A pinion behind a cabinet door's handle throws two rods. This one locks the door at the sill.

Heights are below the pinion's axis, depths behind the door's outer face.
- Pinion: module 1.5, 12 teeth, profile shift 0.3, from 2.4 to 11.5 deep; it turns 90 degrees.
- Three guides at 115, 552 and 1012 mm, each 20 mm long, have tunnels 7.4 mm wide and 5.4 deep. Their middle is 11.45 mm beside the axis and 9 deep.
- The keeper's top is at 1053 mm, the sill at 1057, a seal at 1071. The rod must pass behind the keeper's edge, 6.4 deep, draw the door in by 3.5 mm, and come clear when withdrawn.
- A latch plate on the rod's rear is centred at 79 mm when locked, with two M4 screws 11 mm apart lengthwise.
- Loads: 100 N on the end of the lifted handle, 136 mm from the pinion's axis, so 13.6 Nm at the pinion, all on this rod if it jams; 100 N pull on the shut door.
- 600 a year.

The pinion's pitch radius is 9 mm, so a quarter turn moves the rod by 14.1 mm. I let it reach 1065 mm: 8 mm past the sill when thrown, 2 mm above the keeper when withdrawn, and always short of the seal.

It is a flat bar of 7 x 5 mm, 1074 mm long, sawn from 42CrMo4 stock and zinc plated. The rack and the tip are cut before plating. The stroke is three tooth pitches, so four gaps pass the pinion's axis; one more at each end takes the neighbouring tooth.

The tip slopes by 3.5 mm over 9 mm on its front, so it slides behind the keeper and pulls the door against its seals.

A jam puts 13.6 / 0.009 = 1,511 N on the rod. Between guides 460 mm apart it buckles at π² x 205,000 x 73 / 460² = 700 N, less than half of that. The tunnels leave no room for a thicker bar, so I ask the door's designer for two more guides of the same kind, with their studs, at 333 and 782 mm; with at most 230 mm between guides the rod holds 2,790 N. The rod is plain at both places, so it slides through them as it is. A pull of 100 N, 33 mm beyond the last guide, bends it with 100 x 33 / 29 = 113 MPa.

Two M4 threads take the latch.

CAD program (OpenSCAD, mm):

```openscad
// Lower lock rod. Origin on the pinion's axis, at the door's outer face; y runs down to the sill, z out of the door.

$fn = 96;

PLINTH_H = 100;
FRAME = 45;
SILL = PLINTH_H + FRAME;
LOCK_Z = 1202;
LOCK_MODULE = 1.5;
LOCK_TEETH = 12;
LOCK_SHIFT = 0.3;
RACK_X = LOCK_MODULE * (LOCK_TEETH / 2 + LOCK_SHIFT);
// section, middle behind the door's face, reach past the keeper
ROD_W = 7;
ROD_T = 5;
ROD_DEPTH = 9;
ROD_BITE = 8;
ROD_HEEL = -9;
ROD_LEAD = [9, 3.5];
ROD_GAPS = [-1, 4];
LOWER_ROD = LOCK_Z - SILL + ROD_BITE;
ROD_X = RACK_X - LOCK_MODULE + ROD_W / 2;
LATCH_Z = 1123;
LATCH_PITCH = 11;
eps = 0.1;

function row(count, pitch) = [for (k = [0 : count - 1]) (k - (count - 1) / 2) * pitch];

function flank_x(module_size, pitch_x, depth) = pitch_x + depth * module_size;
function flank_y(module_size, depth) = (PI / 4 + 0.03 - depth * tan(20)) * module_size;

// The gaps of a rack along y whose teeth point toward x = 0; gap 0 lies on y = 0.
module rack_gaps(module_size, pitch_x, first, last) {
    tip = -1.1;
    root = 1.25;
    x1 = flank_x(module_size, pitch_x, tip);
    x2 = flank_x(module_size, pitch_x, root);
    y1 = flank_y(module_size, tip);
    y2 = flank_y(module_size, root);
    for (k = [first : last])
        translate([0, k * PI * module_size])
            polygon([[x1, y1], [x1, -y1], [x2, -y2], [x2, y2]]);
}

// Flat bar along y with a rack at its inner end and a lead-in at its tip.
module lock_rod(length) {
    front = ROD_T / 2 - ROD_DEPTH;
    back = -ROD_T / 2 - ROD_DEPTH;
    difference() {
        translate([ROD_X - ROD_W / 2, 0, 0])
            rotate([90, 0, 90])
                linear_extrude(height = ROD_W)
                    polygon([
                        [ROD_HEEL, back],
                        [length, back],
                        [length, front - ROD_LEAD[1]],
                        [length - ROD_LEAD[0], front],
                        [ROD_HEEL, front]
                    ]);
        translate([0, 0, back - eps])
            linear_extrude(height = ROD_T + 2 * eps)
                rack_gaps(LOCK_MODULE, RACK_X, ROD_GAPS[0], ROD_GAPS[1]);
    }
}

difference() {
    lock_rod(LOWER_ROD);
    for (y = row(2, LATCH_PITCH))
        translate([ROD_X, LOCK_Z - LATCH_Z + y, -ROD_DEPTH - ROD_T])
            cylinder(d = 4, h = ROD_DEPTH + ROD_T);  // M4
}
```
